Two small air cylinders clamp the mask holder in a mask aligner. We need the tip that goes on each piston rod and touches the holder.

The cylinder stands on top of a frame with its rod pointing down; measure from that top face. The steel rod is 6 mm in diameter, with an M3 thread 8 mm deep in its end. Retracted, the end lies 4.5 mm down, and the stroke is 5 mm. The rod works in a 6.5 mm hole, which opens into the holder's slot 12 mm down. The holder's aluminium flange lies 12.5 mm down. It is slid in by hand, so a retracted tip must not stand out into the slot.

The piston is 12 mm in diameter and works at 0.5 MPa. The tip should not scar the flange. Clean room, 100 pieces a year.

The rod alone ends 9.5 mm down at full stroke, 3 mm short of the flange, so the tip has to make up the length. With a 4 mm head it touches after 4 mm of stroke and leaves 1 mm in reserve. Retracted, it ends 8.5 mm down, 3.5 mm inside the hole and out of the holder's way.

The head is 6 mm in diameter like the rod, which leaves 0.25 mm all round in the hole. The cylinder gives 113 mm² x 0.5 MPa = 57 N. Spread over the 28 mm² face that is 2 MPa, little enough for an aluminium flange.

I turn it from brass C360, which cuts cleanly and is kinder to aluminium than the steel rod's end. A 5 mm M3 stud screws into the rod. An undercut behind its thread lets the head seat flat. The pressing face is turned in a second chucking.

The part in CadQuery (millimetres):

```python
"""Shoe: the tip on a clamp's piston rod. z = 0 is the shoulder that seats on the rod's end; z runs toward the holder, which is down in use."""

import cadquery as cq

CYLINDER_ROD = 6
SHOE = 4

# (diameter, z), revolved about z
profile = [(0, -5), (2.2, -5), (3, -4.6), (3, -1), (2.2, -1), (2.2, 0), (CYLINDER_ROD, 0), (CYLINDER_ROD, SHOE), (0, SHOE)]

result = (
    cq.Workplane("XZ")
    .polyline([(d / 2, z) for d, z in profile])
    .close()
    .revolve(360, (0, 0, 0), (0, 1, 0))
)
```
